Centre block of a wing servo, clamped between gear cover and rear case. Origin: middle of its front face, z forward, mm.
- Outline 30 × 10, R1, 9.5 deep; M1.6 screws pass at (±13.6, ±3.6).
- Steady two cover-pressed pins on y=0: Ø1.2, x=−3.2, ending z=−6.7; Ø1.5, x=2.35, ending z=−9.1. Their rearmost gears, Ø8.4 and Ø8.9, reach z=−5.4 and −4.3; a Ø8.7 gear further forward on the thin pin reaches z=−3.
- x=8.4: Ø6 × 1.8 bearing, inserted from the front, back at z=−6.3; Ø8 potentiometer with 6.8 flats, front at z=−7.
- x=−8.3: Ø10 motor, glued in, front at z=−7; Ø3.5 nose and pinion ahead. A label on each broad face covers x=−12.6 to −1.6, from z=−1 back.
- Stop the output's tab (1.4 wide, reach 3.5, z=0.8 to −2.2) at ±75° from +x, under 0.71 N m.
- Locate in the cover's R4.55 opening at x=8.4, its 8.9-wide end at x=−12.4, and the rear case's 25 × 8.8 opening, with an R2.2 bay at each end, centred on x=±12.
- Hold the potentiometer's retainer by M1.6 screws at (−1.3, 2.3) and (1.9, 2.3), and a 4 × 0.8 board tab at (1.5, −2.2).
- Dusty; 10,000 yearly.

An 8.9 mm gear in a 10 mm outline leaves about half a millimetre of wall, and the bearing and pins need accurate seats. I mill 6061-T6 from both ends and ream the seats.

The gear floor has two steps, at z = −4.4 and −5.5, each 0.1 mm behind its gear. The thin pin's hole opens into the motor bore, where the motor blocks it. The other hole is blind and ends 0.3 mm behind its pin. The bearing passes a 6.1 mm bore into a 5.99 mm seat with a shoulder behind it.

That bore leaves 0.43 × 2.7 mm of stop face for the tab: 710 / 3.2 / 1.16 = 190 MPa, below yield at about 275 MPa.

The motor bore is 10.05 mm, wider than the block is thick. A 6 mm window in each face removes the feather edges and leaves nearly 1 mm of wall beside it. A pilot and key enter the cover, and a 1 mm register enters the rear case.

The part in build123d (millimetres):

```python
"""Middle section. Origin: the middle of its face toward the cover. Depths are measured back from the cover's front face, at z = 7.5."""

from collections import namedtuple
from build123d import *

WIDTH, THICK, HEIGHT = 30, 10, 35
CORNER_R, EDGE, SEAM_EDGE = 1, 0.2, 0.1
UPPER_SEAM, LOWER_SEAM = 7.5, 17  # depths
SCREW_PITCH_X, SCREW_PITCH_Y = 27.2, 7.2
OUTPUT_X = WIDTH / 2 - 6.6
Gear = namedtuple("Gear", "module teeth shift thinning")
FINE, COARSE = 0.3, 0.4  # modules; 0.3 is the finest hob, also in the early meshes
FAST_THINNING, SLOW_THINNING = 0.015, 0.007
PINION_0, WHEEL_1 = Gear(FINE, 7, 0.55, FAST_THINNING), Gear(FINE, 27, -0.55, FAST_THINNING)
PINION_3, WHEEL_4 = Gear(FINE, 9, 0.5, SLOW_THINNING), Gear(FINE, 28, -0.5, SLOW_THINNING)
PINION_4, OUTPUT_GEAR = Gear(COARSE, 9, 0.5, SLOW_THINNING), Gear(COARSE, 21, -0.37, SLOW_THINNING)
FACE_1, FACE_2, FACE_3, FACE_4, OUTPUT_FACE = 0.8, 0.9, 1, 2.2, 3.4  # widths of the wheels
LEVEL_GAP, END_PLAY = 0.3, 0.1  # between the teeth of two stages; of each gear stack and of the output
BOSS_HEIGHT = 0.1
PRESS = 0.01  # interference of pins, bearings and splines


def centres(pinion, wheel):
    return round(pinion.module * ((pinion.teeth + wheel.teeth) / 2 + pinion.shift + wheel.shift), 2)


PIN_A_D = 1.2
PIN_B_D = 1.5
PIN_PLAY, PIN_EDGE, REAM_STOCK = 0.01, 0.1, 0.1  # least play in the gears and in the deck
PIN_B_X = OUTPUT_X - centres(PINION_4, OUTPUT_GEAR)
PIN_A_X = PIN_B_X - centres(PINION_3, WHEEL_4)
MOTOR_X = PIN_A_X - centres(PINION_0, WHEEL_1)
UPPER_BEARING = (5, 9, 2.5, 6)  # MR95, the largest that the case takes
LOWER_BEARING = (2.5, 6, 1.8, 3.7)  # 682X
LOWER_SEAT = LOWER_BEARING[1] - PRESS
STEM_HOLE = 5.4
BEARING_WAY = 6.1  # the lower bearing goes in from the gear side
ROOF = 0.6
CEILING = ROOF + UPPER_BEARING[2]
AHEAD = LEVEL_GAP - BOSS_HEIGHT  # from a wheel's front to the end of the pinion that drives it
OUTPUT_BACK = CEILING + AHEAD + OUTPUT_FACE
WHEEL_4_BACK = OUTPUT_BACK + LEVEL_GAP + FACE_4
WHEEL_3_BACK = WHEEL_4_BACK + LEVEL_GAP + FACE_3
WHEEL_2_BACK = WHEEL_3_BACK + LEVEL_GAP + FACE_2
WHEEL_1_BACK = WHEEL_2_BACK + LEVEL_GAP + FACE_1
PLATFORM, WELL = WHEEL_2_BACK + BOSS_HEIGHT + END_PLAY, WHEEL_1_BACK + BOSS_HEIGHT + END_PLAY  # behind gears 2 and 1
LOWER_SHOULDER = PLATFORM + END_PLAY + LOWER_BEARING[2]  # takes a push on the spline
DECK_BACK, PIN_A_HOLE_END, PIN_B_HOLE_END, DRILL_POINT = 14.5, 14.9, 16.9, 0.3  # a drill's point in diameters
GEAR_ROOM_R, ROOM_HALF, WELL_R, POCKET_R = 4.55, 4.45, 4.3, 2.2
POCKET_END = 12.4
DECK_END = 10.2
PILOT_HEIGHT, KEY_HEIGHT, KEY_LENGTH = 0.5, 1.2, 4.5
REGISTER_HEIGHT, REGISTER_START, REGISTER_PLAY, NOSE_HOLE = 1, -3.7, 0.03, 3.6
REGISTER_FACE = LOWER_SEAM + REGISTER_HEIGHT
STOP_ANGLE, STOP_POCKET_R, STOP_SINK, STOP_SLOT, STOP_SLOT_END = 75, 3.75, 2.5, 1.5, 3.4
MOTOR_BORE = 10.05
WINDOW_WIDTH = 6
WALL = 0.6
END_WALL = 0.8
CHAMBER_END = 12.5
BAY_X = WIDTH / 2 - END_WALL - POCKET_R
SLOT_X, SLOT_Y, SLOT_LENGTH, SLOT_WIDTH, SLOT_DEPTH = 1.5, -2.2, 5.2, 1, 2  # for the board's tab
SCREW_D = 1.6
SCREW_CLEARANCE = 1.7
TAP_DRILL = 1.25
POT_TAP_DEPTH = 3.4
POT_DRILL_DEPTH = 4.2
POT_SCREW_PLACES = [(-1.3, 2.3), (1.9, 2.3)]
TAB_WIDTH = 1.4
POT_D = 8
POT_FLATS = 6.8
POT_R = 1.3
POT_PLAY = 0.05
POT_GRIP = 0.02  # interference on each flat of the body, and all round the stem
ON_BASE = (Align.CENTER, Align.CENTER, Align.MIN)
HANGING = (Align.CENTER, Align.CENTER, Align.MAX)
SCREW_PLACES = [(sx * SCREW_PITCH_X / 2, sy * SCREW_PITCH_Y / 2) for sx, sy in ((1, 1), (-1, 1), (-1, -1), (1, -1))]


def level(depth, origin=0):
    """The plane at a depth, in a piece whose origin lies at the depth given second."""
    return Plane.XY.offset(origin - depth)


def case_outline():
    with BuildSketch() as outline:
        RectangleRounded(WIDTH, THICK, CORNER_R)
    return outline.sketch


def span(x0, x1, play=0):
    """A pocket as wide as the gears' room, from x0 to x1; with play, what fits into it."""
    with BuildSketch() as pocket:
        with Locations(((x0 + x1) / 2, 0)):
            RectangleRounded(x1 - x0 - 2 * play, 2 * (ROOM_HALF - play), POCKET_R - play)
    return pocket.sketch


def wheel_room(pin_x, radius):
    """From the motor's pinion to the far side of the wheel on that pin."""
    with BuildSketch() as room:
        with Locations((-DECK_END, 0)):
            Rectangle(pin_x + DECK_END, 2 * min(radius, ROOM_HALF), align=(Align.MIN, Align.CENTER))
        fillet(room.vertices().group_by(Axis.X)[0], POCKET_R)
        with Locations((pin_x, 0)):
            Circle(radius)
    return room.sketch


def cover_key():
    """Enters the motor end of the cover, and keeps it from turning about the pilot."""
    return span(-POCKET_END, KEY_LENGTH - POCKET_END, REGISTER_PLAY)


def stop_pocket():
    """The sector in which the output's tab swings; its two ends are the stops, run out by a slot so that the tab bears out to its tip."""
    with BuildSketch() as sector:
        Circle(STOP_POCKET_R)
        for side in (1, -1):
            with Locations(Rot(0, 0, side * STOP_ANGLE) * Pos(0, side * (TAB_WIDTH / 2 + STOP_POCKET_R))):
                Rectangle(4 * STOP_POCKET_R, 2 * STOP_POCKET_R, mode=Mode.SUBTRACT)
        for side in (1, -1):
            with Locations(Rot(0, 0, side * STOP_ANGLE) * Pos(STOP_SLOT_END / 2, side * (TAB_WIDTH - STOP_SLOT) / 2)):
                SlotCenterToCenter(STOP_SLOT_END, STOP_SLOT)
    return Pos(OUTPUT_X, 0) * sector.sketch


def register():
    """The pad and the tongue that enter the bottom case."""
    end = CHAMBER_END - REGISTER_PLAY
    with BuildSketch() as pads:
        with Locations(((REGISTER_START + end) / 2, 0)):
            RectangleRounded(end - REGISTER_START, THICK - 2 * (WALL + REGISTER_PLAY), POCKET_R - REGISTER_PLAY)
        with Locations((-BAY_X, 0)):
            Circle(POCKET_R - REGISTER_PLAY)
    return pads.sketch


def pot_outline(play=0, grip=0):
    with BuildSketch() as outline:
        Circle(POT_D / 2 + play)
        Rectangle(2 * POT_D, POT_FLATS - 2 * grip, mode=Mode.INTERSECT)
        fillet([v for v in outline.vertices() if abs(v.Y) > POT_FLATS / 4], POT_R - play)
    return outline.sketch


top = UPPER_SEAM
with BuildPart() as middle:
    extrude(case_outline(), UPPER_SEAM - LOWER_SEAM)
    # pilot and key for the cover, register for the bottom case
    with Locations((OUTPUT_X, 0)):
        Cylinder(GEAR_ROOM_R - REGISTER_PLAY, PILOT_HEIGHT, align=ON_BASE)
    chamfer(middle.edges().group_by(Axis.Z)[-1], SEAM_EDGE)
    extrude(cover_key(), KEY_HEIGHT)
    extrude(level(LOWER_SEAM, top) * register(), -REGISTER_HEIGHT)
    chamfer(middle.edges().group_by(Axis.Z)[-1] + middle.edges().group_by(Axis.Z)[0], EDGE)
    # gear deck in two steps, stop sector
    extrude(level(PLATFORM, top) * wheel_room(PIN_B_X, GEAR_ROOM_R), PLATFORM, mode=Mode.SUBTRACT)
    extrude(level(WELL, top) * wheel_room(PIN_A_X, WELL_R), WELL, mode=Mode.SUBTRACT)
    extrude(Plane.XY.offset(-STOP_SINK) * stop_pocket(), STOP_SINK + PILOT_HEIGHT, mode=Mode.SUBTRACT)
    # reamed holes for the pins' free ends: A opens into the motor bore, B is blind and keeps its pin in the cover's seat
    for x, diameter, mouth, end in ((PIN_A_X, PIN_A_D, WELL, PIN_A_HOLE_END), (PIN_B_X, PIN_B_D, PLATFORM, PIN_B_HOLE_END)):
        with Locations((x, 0, top - mouth)):
            CounterSinkHole((diameter + PIN_PLAY) / 2, diameter / 2 + PIN_EDGE, end - mouth, 90)
        with Locations((x, 0, top - end)):
            Cone(0, (diameter - REAM_STOCK) / 2, DRILL_POINT * (diameter - REAM_STOCK), align=HANGING, mode=Mode.SUBTRACT)
    # lower bearing's reamed seat, open toward the gears, with its shoulder behind
    for diameter, depth in ((BEARING_WAY, PLATFORM), (LOWER_SEAT, LOWER_SHOULDER), (STEM_HOLE, DECK_BACK)):
        with Locations((OUTPUT_X, 0, top - depth)):
            Cylinder(diameter / 2, HEIGHT, align=ON_BASE, mode=Mode.SUBTRACT)
    with Locations((OUTPUT_X, 0, top - PLATFORM)):
        Cone(LOWER_SEAT / 2, BEARING_WAY / 2, (BEARING_WAY - LOWER_SEAT) / 2, align=HANGING, mode=Mode.SUBTRACT)
    # motor bore, with a window in each broad face
    with Locations((MOTOR_X, 0, top - DECK_BACK)):
        Cylinder(MOTOR_BORE / 2, HEIGHT, align=HANGING, mode=Mode.SUBTRACT)
        Box(WINDOW_WIDTH, 2 * THICK, HEIGHT, align=HANGING, mode=Mode.SUBTRACT)
        Cylinder(NOSE_HOLE / 2, HEIGHT, align=ON_BASE, mode=Mode.SUBTRACT)
    # potentiometer pocket, tight on its flats and open at the register's +x end, where only a film would be left
    extrude(level(DECK_BACK, top) * Pos(OUTPUT_X, 0) * pot_outline(POT_PLAY, POT_GRIP), -HEIGHT, mode=Mode.SUBTRACT)
    with Locations((CHAMBER_END, 0, top - LOWER_SEAM)):
        Box(2 * POCKET_R, 2 * POCKET_R, HEIGHT, align=HANGING, mode=Mode.SUBTRACT)
    # M1.6 for the retainer's screws, slot for the board
    with Locations(level(REGISTER_FACE, top)), Locations(*POT_SCREW_PLACES):
        Cylinder(SCREW_D / 2, POT_TAP_DEPTH, align=ON_BASE, mode=Mode.SUBTRACT)
        Cylinder(TAP_DRILL / 2, POT_DRILL_DEPTH, align=ON_BASE, mode=Mode.SUBTRACT)
    with BuildSketch(level(REGISTER_FACE, top)):
        with Locations((SLOT_X, SLOT_Y)):
            SlotOverall(SLOT_LENGTH, SLOT_WIDTH)
    extrude(amount=SLOT_DEPTH, mode=Mode.SUBTRACT)
    with Locations(*SCREW_PLACES):
        Hole(SCREW_CLEARANCE / 2)

result = middle.part
```
